- Lies between the two steel poles of a permanent-magnet brake, inside its ring magnet. 1,200 a year.
- Datum: the flat flange of the inner pole, on which it stands. That pole's 66 mm core passes through it.
- Ring magnet on the same flange: 83 mm bore, 2.5 mm thick, brittle. It must be centred and must not carry screw load.
- Outer pole: lies on top, with a 69 mm bore and a 5.4 mm thick back. It too must be centred on the core.
- Six M3 screws on a 75 mm circle pull the poles together through this part.
- Any flux that it carried between the poles would be lost to the brake's pull.

Two poles and a magnet have to share one centre, and only this ring touches all three. It is aluminium, because steel here would short the magnet.

The ring is 2.6 mm thick against the magnet's 2.5, so the screws clamp metal and the last 0.1 mm is left for glue. Its outside is 82.75 mm, to centre the magnet, and its bore 66.25 mm, to slip over the core. A thin nose, 68.75 mm across, rises another 3 mm into the outer pole's bore and centres that as well. The nose stops short of the pole's 5.4 mm back, so it stays out of the coil's room. Six 3.4 mm holes pass the screws. It is turned from tube, which saves boring out most of a solid bar, and drilled in a jig.

The part in build123d (millimetres):

```python
"""Brake pole spacer. Not magnetic: it centres the magnet and the outer pole, and keeps the screws' load off the magnet."""

import math
from build123d import *

LEAD_IN = 0.5
CLEAR = {2.5: 2.7, 3: 3.4, 4: 4.5, 5: 5.5}
INNER_POLE_D = 66
BYPASS_D = 69
BRAKE_MAGNET_BORE = 83
POLE_SPACER_T, POLE_SPACER_NOSE, POLE_SPACER_PLAY = 2.6, 3, 0.25
POLE_CIRCLE = 75
POLE_M = 3


def polar(r, angle):
    return r * math.cos(math.radians(angle)), r * math.sin(math.radians(angle))


def circle_of(d, count, first=0):
    return [polar(d / 2, first + k * 360 / count) for k in range(count)]


def contour(*corners):
    """The closed half section of a turned piece as (diameter, z), with its chamfers cut."""
    points = []
    for before, (d, z, *size), after in zip(corners[-1:] + corners[:-1], corners, corners[1:] + corners[:1]):
        for other in (before, after) if size else ():
            share = size[0] / math.hypot((other[0] - d) / 2, other[1] - z)
            points.append((d + (other[0] - d) * share, z + (other[1] - z) * share))
        if not size:
            points.append((d, z))
    return points


def half_section(points):
    with BuildSketch(Plane.XZ, mode=Mode.PRIVATE) as section:
        with BuildLine():
            Polyline([(d / 2, z) for d, z in points], close=True)
        make_face()
    return section.sketch


POLE_SCREWS = circle_of(POLE_CIRCLE, 6)
POLE_SPACER_D, POLE_SPACER_L = BRAKE_MAGNET_BORE - POLE_SPACER_PLAY, POLE_SPACER_T + POLE_SPACER_NOSE
POLE_SPACER = contour((INNER_POLE_D + POLE_SPACER_PLAY, 0, LEAD_IN), (POLE_SPACER_D, 0, 0.3), (POLE_SPACER_D, POLE_SPACER_T, 0.3), (BYPASS_D - POLE_SPACER_PLAY, POLE_SPACER_T),
                      (BYPASS_D - POLE_SPACER_PLAY, POLE_SPACER_L, 0.3), (INNER_POLE_D + POLE_SPACER_PLAY, POLE_SPACER_L, 0.2))

with BuildPart() as spacer:
    revolve(half_section(POLE_SPACER), Axis.Z)
    with Locations(*POLE_SCREWS):
        Hole(CLEAR[POLE_M] / 2)

result = spacer.part
```
